Design the door over the battery opening in the cart's right skirt. It is opened at each battery change and must throw off splashes.

The skirt is painted ABS. Its outside is flat at the top, then curves outward to the sill: a hollow of 370 mm radius, whose centre lies outside the cart. Datum: the line where the curve begins, at the opening's middle.

- Opening: 216 mm wide, from 3 mm above the line to 145 mm below it, corners 12 mm.
- Four M5 rivet nuts in the skirt, 120 mm to each side of the middle, 4° and 19° down the curve. Their heads stand 1 mm proud.
- A body seam runs 29 mm above the line; stay below it.

There is no load beyond a knock from a boot. Make ten a year.

A flat door would gape over the hollow skirt, so this one is rolled to match. Its back has a radius of 369 mm: the skirt's 370 less the 1 mm by which the rivet nuts stand proud. It therefore bears on all four heads, with an even gap elsewhere.

The blank is laser cut from 3.04 mm ABS sheet and bent hot over a simple form. The sheet takes the skirt's paint and moves with it in the heat.

It is curved through 24°, with a flat of 18 mm above and 12 mm below. This covers the opening by about 15 mm at top and bottom, and by 23 mm at each side with its width of 262 mm. Splashes on the door itself run off over the lap at its sides and bottom. A bare top edge would fail: water that runs down the skirt would get behind it, through the 1 mm gap that the rivet nuts leave, and into the opening. So a strip of soft closed-cell foam tape, 262 x 10 x 2 mm, is stuck to the door's painted back between the opening and the top edge, and trimmed to the round corners. It runs the full width, so the water leaves it beside the door and not behind it. At the 1 mm gap it is squeezed to half its thickness; where the sheet bows out between the screws, which are 240 mm apart, the foam still follows it by up to 1 mm. With this strip the door throws off splashes. The top edge stays 11 mm below the seam.

Four 5.5 mm holes take the screws, each drilled square to the curve.

The part in CadQuery (millimetres):

```python
"""Battery door. After painting, a strip of foam tape is stuck to its back, along the top edge."""

import cadquery as cq

SIDES = (-1, 1)
CLEAR = {2.5: 2.9, 3: 3.4, 4: 4.5, 5: 5.5, 6: 6.6, 8: 9}  # clearance holes
THIN = 3.04
RIVET_HEAD = (10, 1)
SKIRT_FLARE = 370
HATCH_DOOR_W, HATCH_DOOR_R, HATCH_FLAPS, HATCH_ROLL, HATCH_SCREWS, HATCH_TURNS = 262, 10, (18, 12), 24, 240, (4, 19)  # it is rolled to the skirt's hollow, with a flat at each end


HATCH_BEND = SKIRT_FLARE - RIVET_HEAD[1]


def round_hatch(turn):
    """On the back of the battery door, so many degrees down its roll."""
    return (
        cq.Location((0, 0, HATCH_BEND))
        * cq.Location((0, 0, 0), (1, 0, 0), -turn)
        * cq.Location((0, 0, -HATCH_BEND))
    )


HATCH_HOLES = [round_hatch(turn) * cq.Location((side * HATCH_SCREWS / 2, 0, 0)) for turn in HATCH_TURNS for side in SIDES]

door = (
    cq.Workplane("XZ")
    .rect(HATCH_DOOR_W, THIN, centered=(True, False))
    .revolve(HATCH_ROLL, (0, HATCH_BEND, 0), (-1, HATCH_BEND, 0))
)
for frame, reach in zip((cq.Location(), round_hatch(HATCH_ROLL) * cq.Location((0, 0, 0), (0, 0, 1), 180)), HATCH_FLAPS):
    flap = (
        cq.Workplane("XY")
        .box(HATCH_DOOR_W, reach, THIN, centered=(True, False, False))
        .edges("|Z and >Y")
        .fillet(HATCH_DOOR_R)
    )
    door = door.union(cq.Workplane(obj=flap.val().moved(frame)))
for spot in HATCH_HOLES:
    door = door.cut(cq.Workplane(cq.Plane(spot)).circle(CLEAR[5] / 2).extrude(THIN + 0.1))

result = door
```
